The hub couples a scrubber's disc brush to its gearmotor. Heights are measured down from the motor shaft's shoulder.

1. The shaft is 14 mm in diameter and 33 mm long, with a 5 mm key, 25 mm long with round ends, that stands 9 mm from the axis and an M6 thread in its end.
2. The brush has a hexagon socket, 36.3 mm across flats, from 18 to 28 mm. Its top face rests at 18 mm.
3. Below the socket the brush has a 35.4 mm bore. A clip of 2 mm round wire must sit there, about 30 mm down, and hold the brush. A groove in the bore, 39.6 mm in diameter and from 28.65 to 30.8 mm down, gives it room to spread.
4. A cleaner pushes the brush on and pulls it off by hand from below.
5. Torque is up to 9 N m, and the floor pushes up with about 140 N.
6. It runs in detergent. 2,000 a year.

Torque, thrust and holding each get their own feature on one turned piece of 6061 aluminium, anodised against detergent.

- Torque: a milled hexagon, 36 mm across flats and 9.5 mm high. The 0.3 mm of play lets the brush go on by hand.
- Thrust: a 70 mm flange above the hexagon, on which the brush's top face bears. A hexagon as high as the socket is deep, 10 mm, could with any scatter touch the socket's floor before the flange seats. So it ends 0.5 mm short of that floor.
- Holding: a groove in the 34.9 mm nose, 0.5 mm deep, so that the round wire snaps in and also slips out under a pull. The nose is tapered at its tip to find the bore.

The bore is 14 mm with a broached 5 mm keyway. At 9 N m the key carries about 1.3 kN, which is some 32 MPa on its side. The hub is 34 mm long, 1 mm more than the shaft, so a washer and screw from below clamp it against the shoulder.

The part in build123d (millimetres):

```python
"""Brush hub, drawn as it stands in the scrubber: z runs up from the floor, and the motor shaft's shoulder is at z = 66."""

from math import cos, radians, sin
from build123d import *

UP = (Align.CENTER, Align.CENTER, Align.MIN)
BRUSH_HUB = [(16.5, 32), (17.45, 33.5), (17.45, 38.5), (21, 38.5), (21, 48), (34.5, 48), (35, 48.5), (35, 53.5), (34.5, 54), (18, 54), (18, 65.5), (17.5, 66)]
HUB_BORE, HUB_HEX, HUB_HEX_Z, HUB_GROOVE, HUB_KEY = 14, 36, (38.5, 48), (33.9, 35.2, 2.15), (5, 9.3)  # the hexagon clears the socket's floor, at 38, so that the flange seats


def frame(origin, z=(0, 0, 1), x=None):
    """A plane from its origin and normal; its x runs along the product's x where it can."""
    return Plane(origin=origin, z_dir=z, x_dir=x or ((0, 1, 0) if abs(Vector(z).normalized().X) > 0.5 else (1, 0, 0)))


def level(z, xy=(0, 0), turn=0):
    return frame((*xy, z), x=(cos(radians(turn)), sin(radians(turn)), 0))


def outline(corners, plane=Plane.XY):
    """The sketch of an outline of corners (u, v) or (u, v, radius)."""
    with BuildSketch(plane) as sketch:
        with BuildLine():
            Polyline(*[c[:2] for c in corners], close=True)
        make_face()
        for c in corners:
            if len(c) > 2 and c[2]:
                fillet(sketch.vertices().sort_by_distance((c[0], c[1], 0))[0], c[2])
    return sketch.sketch


def discs(d, points=((0, 0),), plane=Plane.XY):
    with BuildSketch(plane) as sketch:
        with Locations(*points):
            Circle(d / 2)
    return sketch.sketch


def hexagon(across_flats, z):
    with BuildSketch(level(z)) as sketch:
        RegularPolygon(across_flats / 2, 6, major_radius=False)
    return sketch.sketch


def holes(d, points=((0, 0),), plane=Plane.XY, deep=10.0, above=1.0):
    """Holes that go into a plane."""
    extrude(discs(d, points, plane.offset(above)), deep + above, dir=-plane.z_dir, mode=Mode.SUBTRACT)


def spun(profile, mode=Mode.ADD):
    """A closed outline (radius, z), revolved about z."""
    revolve(outline(profile, Plane.XZ), Axis.Z, mode=mode)


def solid_of(profile):
    return [(0, profile[0][1]), *profile, (0, profile[-1][1])]


def ring(bore, d, z0, z1, mode=Mode.ADD):
    spun([(bore / 2, z0), (d / 2, z0), (d / 2, z1), (bore / 2, z1)], mode)


(d, z, w), (z0, z1) = HUB_GROOVE, HUB_HEX_Z
with BuildPart() as hub:
    spun(solid_of(BRUSH_HUB))
    ring(d, 50, z, z + w, Mode.SUBTRACT)
    ring(30, 50, z0, z1, Mode.SUBTRACT)
    extrude(hexagon(HUB_HEX, z0), z1 - z0)
    holes(HUB_BORE, plane=level(70), deep=70)
    with Locations((HUB_KEY[1] / 2, 0, 0)):
        Box(HUB_KEY[1], HUB_KEY[0], 70, align=UP, mode=Mode.SUBTRACT)

result = hub.part
```
